Background: the iron core of a miniature brushless motor is 6 mm tall and built from identical pieces, bonded together. Design that piece. All radii are from the motor's axis.

Requirements:
- It slides over a 6.36 mm tube that has a flat 3.03 mm from the axis; the flat must fix its angle and carry torque.
- Twelve magnets turn round it, with their faces at radius 7.18 mm.
- It carries nine equal coils, each of 21 turns of wire 0.27 mm over the enamel, wound in place in up to three layers.
- The finished stack gets 0.13 mm of insulation in its slots.
- Each coil's iron carries 12.1 µWb, alternating at up to 2.8 kHz.
- Yearly need: 200,000 cores.

With the field alternating at 2.8 kHz, eddy loss decides the thickness. At 0.2 mm, 29 sheets and their bonding varnish make the 6 mm stack. Electrical steel stamped in a progressive die suits millions of identical flat pieces.

A 1.2 mm tooth works at 12.1/(1.2 × 29 × 0.2) = 1.74 T. The yoke, 0.8 mm wide between bore and slots, carries 1/√3 of that flux, at about 1.5 T.

The slot runs from radius 4 to 6.4 mm. Less the insulation, that leaves 2.14 mm. Eight wires need 2.16 mm and fit, because the round yoke falls away beside the tooth. Shoes 3.5 mm wide spread the tooth under the magnets. They leave about 1.1 mm between neighbours, through which the wire is wound.

The outside is 14 mm, for a 0.18 mm air gap. The bore is 6.4 mm, with a flat in line with one tooth, and leaves 0.02 mm of glue all round the tube. The corners in the slots have 0.1 mm radii.

The model, in FreeCAD:

```python
"""Lamination."""

import math

import FreeCAD as App
import Part
from FreeCAD import Vector

GLUE = 0.02  # bond line
CORE_BORE = 6.4
TUBE_D = CORE_BORE - 2 * GLUE
FLAT_R = TUBE_D / 2 - 0.15  # a flat on the tube and in the core's bore clocks the stator and takes its torque
CORE_D = 14
SHEET = 0.2
TEETH = 9
TOOTH_W = 1.2
YOKE_D, SHOE_R, SHOE_W = 8, 6.4, 3.5
CORE_FILLET = 0.1
ORIGIN, UP = Vector(0, 0, 0), Vector(0, 0, 1)

bore = Part.makeCylinder(CORE_BORE / 2, SHEET)
bore = bore.cut(Part.makeBox(CORE_BORE, CORE_BORE, SHEET, Vector(FLAT_R + GLUE, -CORE_BORE / 2, 0)))

tooth = Part.makeBox(SHOE_R - CORE_BORE / 2, TOOTH_W, SHEET, Vector(CORE_BORE / 2, -TOOTH_W / 2, 0))
shoe = Part.makeBox(CORE_D / 2 - SHOE_R, SHOE_W, SHEET, Vector(SHOE_R, -SHOE_W / 2, 0))
arms = [s.rotated(ORIGIN, UP, i * 360 / TEETH) for i in range(TEETH) for s in (tooth, shoe)]
lamination = Part.makeCylinder(YOKE_D / 2, SHEET).multiFuse(arms).removeSplitter()

# upright edges, all but the shoes' outer corners
corners = [
    e
    for e in lamination.Edges
    if abs(e.CenterOfMass.z - SHEET / 2) < 1e-4
    and math.hypot(e.CenterOfMass.x, e.CenterOfMass.y) < CORE_D / 2
]
lamination = lamination.makeFillet(CORE_FILLET, corners)

# the half turn puts the cylinder's seam in a gap between two shoes
rim = Part.makeCylinder(CORE_D / 2, SHEET).rotated(ORIGIN, UP, 180)
lamination = lamination.common(rim).cut(bore)

result = lamination
Part.show(result)
```
